Inside the fryer's lid is a small steam valve, pressed up onto its seat by a coil spring. Something below it has to hold the spring, guide the valve's tail and keep food away, yet let steam in freely.

It will be welded to the underside of a screwed ring, which is our datum: 30 mm bore, and flat out to 59 mm diameter. Everything is on the ring's axis. With the valve open, its 26 mm head has its lower face 12.4 mm below the ring. The spring, 17 mm outside, stands on your part 29.5 mm below the ring and pushes with up to 40 N. The valve's tail is 12 mm thick and ends 35 mm below the ring when open, 2.3 mm higher when shut. It must stay guided in both. Expect steam, spattering oil and daily washing. 1,200 a year.

A closed cup would keep food out best, but it would also hold back the steam and collect oil. I use a U of 2.5 mm 304 stainless instead: the floor shields the valve from below, and two sides stay open.

It is 48 mm wide, 32 mm deep and 32 mm high, which puts the floor's upper face 29.5 mm below the ring, where the spring stands. Between the legs there are 43 mm, so the 26 mm head has 8.5 mm free on each side. The corners of the legs lie 29 mm from the axis, still on the ring's flat, where they are welded.

A 12.6 mm hole in the floor guides the tail, which reaches through it even with the valve shut. At 40 N the floor is stressed to only some 20 MPa beside the hole. The part is lasered, folded with 4 mm inner radii, and tumbled.

CAD program (CadQuery, mm):

```python
"""Retainer. Its origin is on the ring's axis at the floor's lower face, 32 below the ring; the legs rise to the ring."""

import cadquery as cq

VALVE_TAIL = 12
RETAINER = (48, 32, 32)
RETAINER_T = 2.5
BEND_R = 4  # inner radius of the bends

w, d, h = RETAINER

inside = (
    cq.Workplane("XY", origin=(0, 0, RETAINER_T))
    .box(w - 2 * RETAINER_T, d, h - RETAINER_T, centered=(True, True, False))
    .edges("|Y and <Z")
    .fillet(BEND_R)
)

result = (
    cq.Workplane("XY")
    .box(w, d, h, centered=(True, True, False))
    .edges("|Y and <Z")
    .fillet(BEND_R + RETAINER_T)
    .cut(inside)
    .faces("<Z")
    .workplane(origin=(0, 0, 0))
    .hole(VALVE_TAIL + 2 * 0.3)
)
```
